A computer of 7.5 kg, 310 x 280 mm, needs a floor inside a cart's cabinet, and the loaded floor must slide in from the side. It rests on two rails of a welded frame, 25 mm wide, whose centre lines run 175 mm left and right of the cabinet's middle; they have M4 threads 200 mm in front of the middle and 60 mm behind it. The computer's own M4 threads are in its underside, 130 mm to each side, 195 mm in front and 25 mm behind; a front wall stands at 262 mm, the frame's front posts reach back from it to 237 mm, a column begins 105 mm behind, and 150 trays a year are wanted.

The load is 74 N across a free span of 325 mm. A flat 1.5 mm sheet would sag by 1.7 mm and drum when the cart rolls. I fold a 14 mm lip down at front and rear, which makes the section, taken as one beam, about 25 times as stiff. The middle of the sheet lies 162 mm from either lip and gains only about threefold: under an even load it would still sag by 0.5 mm. The computer stands on it as a stiff box 310 mm wide, which bears down mostly at its sides, within 10 mm of the rails, so the sheet sags less than that. The lips are 320 mm long, so they hang between the rails with 2.5 mm to spare at each end, while the sheet runs out to 370 mm and lies on the rails. Laser cutting and two bends need no tool of their own, and zinc-coated steel needs no paint inside a cabinet. The rail holes are 5.5 mm, to take up the scatter of a welded frame; the computer's are 4.5. From front to rear the tray is 324 mm, which leaves 17 mm to the column for cables and 1 mm to the front posts; on its way in past them the tray can keep a few millimetres further back.

The part in CadQuery (millimetres):

```python
"""Lower tray."""

import cadquery as cq

SIDES = (-1, 1)
CLEAR = {3: 3.4, 4: 4.5, 6: 6.6, 8: 9}


def mirrored(points):
    return [(s * x, y) for x, y in points for s in SIDES]


def corners(x, y, about=(0, 0)):
    return [(about[0] + sx * x, about[1] + sy * y) for sy in SIDES for sx in SIDES]


POST_X = 175
RAIL_HOLES = (-200, -60, 60, 200)
SHEET_T, TRAY_HALF, TRAY_FRONT, TRAY_REAR, TRAY_LIP, TRAY_LIP_HALF = 1.5, 185, -236, 88, 14, 160
TRAY_SCREWS = mirrored([(POST_X, RAIL_HOLES[0]), (POST_X, RAIL_HOLES[2])])
COMPUTER_AT = (0, -85)
COMPUTER_SCREWS = corners(130, 110, COMPUTER_AT)

t = SHEET_T
length = TRAY_REAR - TRAY_FRONT
middle = (TRAY_FRONT + TRAY_REAR) / 2


def channel(length, height, radius):
    """A block standing on the lips' lower edge, its front and rear top edges rounded."""
    return (
        cq.Workplane("XY", origin=(0, middle, -TRAY_LIP))
        .box(2 * TRAY_LIP_HALF, length, height, centered=(True, True, False))
        .edges("|X and >Z")
        .fillet(radius)
    )


# the sheet with its front and rear lips, bent to an inner radius of t
folded = channel(length, TRAY_LIP, 2 * t).cut(channel(length - 2 * t, TRAY_LIP - t, t))

plate = (
    cq.Workplane("XY", origin=(0, middle, -t))
    .box(2 * TRAY_HALF, length - 30, t, centered=(True, True, False))
    .edges("|Z")
    .fillet(5)
)

result = folded.union(plate)
for points, d in [(TRAY_SCREWS, CLEAR[4] + 1), (COMPUTER_SCREWS, CLEAR[4])]:
    result = result.cut(cq.Workplane("XY").pushPoints(points).circle(d / 2).extrude(-t))
```
